- One of two upright plates that hold a small camera at the nose of a quadcopter and let the pilot set its tilt.
- Datum: x from the craft's centre, height from the top of its deck.
- The deck, 2.5 mm thick, has slots at x = 79 and 96. The top plate, 2 mm thick, has one at x = 94. All are 2.6 mm wide and 8.9 mm long, with round ends.
- Standoffs hold deck and top plate 35 mm apart.
- The camera has an M2 thread at its pivot (x = 98, height 18.5) and a second one 6 mm below. Its lens is 14 mm across, and the rim reaches 14 mm ahead of the pivot.
- Tilt: level to at least 35 degrees up, set by hand and then held.
- Sideways there is 3.5 mm between the camera and the nearest standoff.
- The camera weighs 9 g. The plate should be light and must not rattle.
- 4,000 a year.

With only 9 g to hold, stiffness matters little and weight more, so the plate is routed from 2.5 mm phenolic laminate, about half as dense as aluminium.

Three tabs, 7 mm long, locate it without screws. Their square corners meet the slots' round ends. A router can't cut a sharp inside corner, so a 2.2 mm relief beside each tab lets the edge seat flat. The plate is 35.1 mm high, 0.1 mm more than the standoffs, so the top plate clamps it and it can't rattle.

The camera pivots in a 2.2 mm hole. Its lower screw runs in an arc slot of 6 mm radius that spans 40 degrees, and tightening both screws holds the setting. The same slot is repeated above the pivot.

The nose reaches x = 112, level with the lens's rim when it looks straight ahead. Tilted, the lens can stand 1.4 mm proud.

The part in build123d (millimetres):

```python
"""Camera plate. Lies flat: y is the height above the deck. The tabs' roots are relieved, so that the plate seats."""

import math
from build123d import *

ARM_T = 7.5
CLAMP_T = 3
DECK_T = 2.5
TOP_T = 2
CHEEK_T = 2.5
M2_CLEAR = 2.2
STANDOFF_L = 35
BUTTON_HEAD_H = 1.65
CLAMP_Z = BUTTON_HEAD_H  # the craft stands on the heads of the arm screws
ARM_Z = CLAMP_Z + CLAMP_T
DECK_Z = ARM_Z + ARM_T
FLOOR_Z = DECK_Z + DECK_T
SIDES = (-1, 1)
CAMERA_AT = (98, 0, FLOOR_Z + 18.5)
CHEEK_SQUEEZE = 0.1  # the plates are taller than the standoffs, so that the top plate clamps them
CHEEK_H, CHEEK_Z = STANDOFF_L + CHEEK_SQUEEZE, FLOOR_Z - CHEEK_SQUEEZE / 2
CHEEK_NOSE = [(104, 0, 1), (112, 16.5, 5), (112, 21.5, 5), (103.5, CHEEK_H, 1)]
CHEEK_BACK = [(86, CHEEK_H, 1), (84, 10, 3), (70, 9, 2), (70, 0, 1)]
TILT_RANGE, LOCK_R = 40, 6  # the lock screw runs in an arc slot under the pivot
TAB_L = 7
TAB_RELIEF_D = 2.2
LOWER_TABS_X, UPPER_TAB_X = (79, 96), 94
LEAD_IN = 0.3


def rounded(corners):
    """A face through corners (x, y, radius)."""
    points = [Vector(c[0], c[1]) for c in corners]
    arcs = []
    for k, (corner, here) in enumerate(zip(corners, points)):
        back, ahead = (points[k - 1] - here).normalized(), (points[(k + 1) % len(points)] - here).normalized()
        half, radius = math.acos(back.dot(ahead)) / 2, corner[2]
        run, bulge = radius / math.tan(half), radius / math.sin(half) - radius
        arcs.append((here + back * run, here + (back + ahead).normalized() * bulge, here + ahead * run))
    edges = []
    for arc, following in zip(arcs, arcs[1:] + arcs[:1]):
        if (arc[0] - arc[2]).length > 1e-6:
            edges.append(Edge.make_three_point_arc(*arc))
        edges.append(Edge.make_line(arc[2], following[0]))
    face = Face(Wire(edges))
    return face if face.normal_at().Z > 0 else -face


pivot = (CAMERA_AT[0], CAMERA_AT[2] - CHEEK_Z)
tabs = [(x, 0, -DECK_T) for x in LOWER_TABS_X] + [(UPPER_TAB_X, CHEEK_H, TOP_T)]
with BuildPart() as plate:
    with BuildSketch():
        add(rounded(CHEEK_NOSE + CHEEK_BACK))
        for x, y, reach in tabs:
            with Locations((x, y)):
                RectangleRounded(TAB_L, 2 * abs(reach), 2 * LEAD_IN)
            with Locations(*[(x + side * (TAB_L + TAB_RELIEF_D) / 2, y) for side in SIDES]):
                Circle(TAB_RELIEF_D / 2, mode=Mode.SUBTRACT)
        for start in (-90, 90):
            with BuildLine(mode=Mode.PRIVATE):
                track = CenterArc(pivot, LOCK_R, start, TILT_RANGE)
            SlotArc(track, M2_CLEAR, mode=Mode.SUBTRACT)
    extrude(amount=CHEEK_T)
    with Locations(pivot):
        Hole(M2_CLEAR / 2)

result = plate.part
```
